Where an 8 mm rope leaves the underside of a patient-lifting trolley, this frame carries two rollers, 16 mm across and 91 mm long on 8 mm hardened pins 26 mm apart, that keep the rope central when the patient pulls sideways: 2 kN at 15° puts 520 N on one roller. If the winch overruns, the rollers must also stop the rope's 26 mm knot from below, against the winch's peak pull of 3.6 kN. Measured in the frame's own sloping plane from the rope's plumb position, the rollers reach 45 mm ahead and 46 mm behind, a flat mounting face lies over the frame from 54 to 89 mm behind, and the cover's opening is 76 mm wide and runs from 95 mm behind to 57 mm ahead. The screws can be reached only from below, where patients pass; 40 frames are needed a year.

The frame hangs from one end, so side pull twists it about its screws. I mill it from 14 mm 6061 plate, 72 × 140 mm. Four M6 screws lie 56 mm apart across and 16 mm along, about 29 mm from their middle. With the rope swung to the rollers' front end, 520 N at 113 mm makes 59 N m; with its share of the pull itself, the worst screw gets about 550 N, which friction carries.

A knot drawn up against the rollers loads the frame more. With the rope plumb, 3.6 kN at 46 mm from the window's rear end makes 167 N m, or about 220 MPa in the two 12 × 14 mm bars beside the window. 6061-T6 yields at about 275 MPa, so they hold there, but with only a quarter to spare. With the rope swung to the rollers' front end, the lever is 91 mm, the moment about 330 N m and the stress about 440 MPa, so the bars bend for good: the frame as drawn misses this need. It must be milled from 7075-T6 plate instead, which yields at about 500 MPa; its shape can stay. Each rear screw then gets about 7.4 kN, still under an M6's usual 9 kN clamp.

The window is 48 × 92 mm: 1 mm longer than the rollers, with 3 mm beside each. Its lower edge has a 2 mm chamfer, so a rope that swings far along the track doesn't meet a sharp corner.

The pin holes run the whole length at 7.97 mm, so the pins are held by their press fit and need no screws. They are too long for one drill, so they are drilled and reamed from both ends in a jig. The screw heads are sunk flush into the lower face.

CAD program (CadQuery, mm):

```python
"""Fairlead. z = 0 is the frame's sloping middle plane, with z up and y ahead; the plumb rope crosses it at y = -21.6. Its two rollers take the rope's side pull, and stop the rope's knot from being drawn up into the trolley."""

import cadquery as cq

CORNER_R = 8
ROLLER_PIN_D = 8
FAIRLEAD_T = 14
FAIRLEAD_ROLLER_X = 13
FAIRLEAD = (-36, 36, -108, 32)
FAIRLEAD_WINDOW = (-24, 24, -68, 24)
WINDOW_BEVEL = 2
CLEAR = {3: 3.4, 4: 4.5, 5: 5.5, 6: 6.6, 8: 9, 10: 11}
CAP_HEAD = {3: 5.5, 4: 7, 5: 8.5, 6: 10, 8: 13}
PRESSED = 0.03
SCREW_SIZE = 6
SCREW_GRIP = 7.5
FAIRLEAD_SCREWS = [(x, y) for x in (-28, 28) for y in (-82, -98)]


def plate(u0, u1, v0, v1, radius):
    """A plate of the fairlead's thickness about its middle plane, with rounded corners."""
    return (
        cq.Workplane("XY", origin=((u0 + u1) / 2, (v0 + v1) / 2, 0))
        .box(u1 - u0, v1 - v0, FAIRLEAD_T)
        .edges("|Z")
        .fillet(radius)
    )


def fairlead_window():
    return plate(*FAIRLEAD_WINDOW, 3.5)


frame = plate(*FAIRLEAD, CORNER_R).cut(fairlead_window())

# bevel round the window's lower rim
x0, x1, y0, y1 = FAIRLEAD_WINDOW
frame = frame.edges(
    cq.selectors.BoxSelector(
        (x0 - 1, y0 - 1, -FAIRLEAD_T / 2 - 1),
        (x1 + 1, y1 + 1, -FAIRLEAD_T / 2 + 1),
    )
).chamfer(WINDOW_BEVEL)

# roller pins, bored from the front end to the back
pins = (
    cq.Workplane("XZ", origin=(0, FAIRLEAD[3], 0))
    .pushPoints([(s * FAIRLEAD_ROLLER_X, 0) for s in (-1, 1)])
    .circle((ROLLER_PIN_D - PRESSED) / 2)
    .extrude(FAIRLEAD[3] - FAIRLEAD[2])
)
frame = frame.cut(pins)

# screws from below, with sunk heads; y runs backwards on the underside
underside = cq.Plane(origin=(0, 0, -FAIRLEAD_T / 2), xDir=(1, 0, 0), normal=(0, 0, -1))
frame = (
    frame.copyWorkplane(cq.Workplane(underside))
    .pushPoints([(x, -y) for x, y in FAIRLEAD_SCREWS])
    .cboreHole(CLEAR[SCREW_SIZE], CAP_HEAD[SCREW_SIZE] + 1, FAIRLEAD_T - SCREW_GRIP)
)

result = frame
```
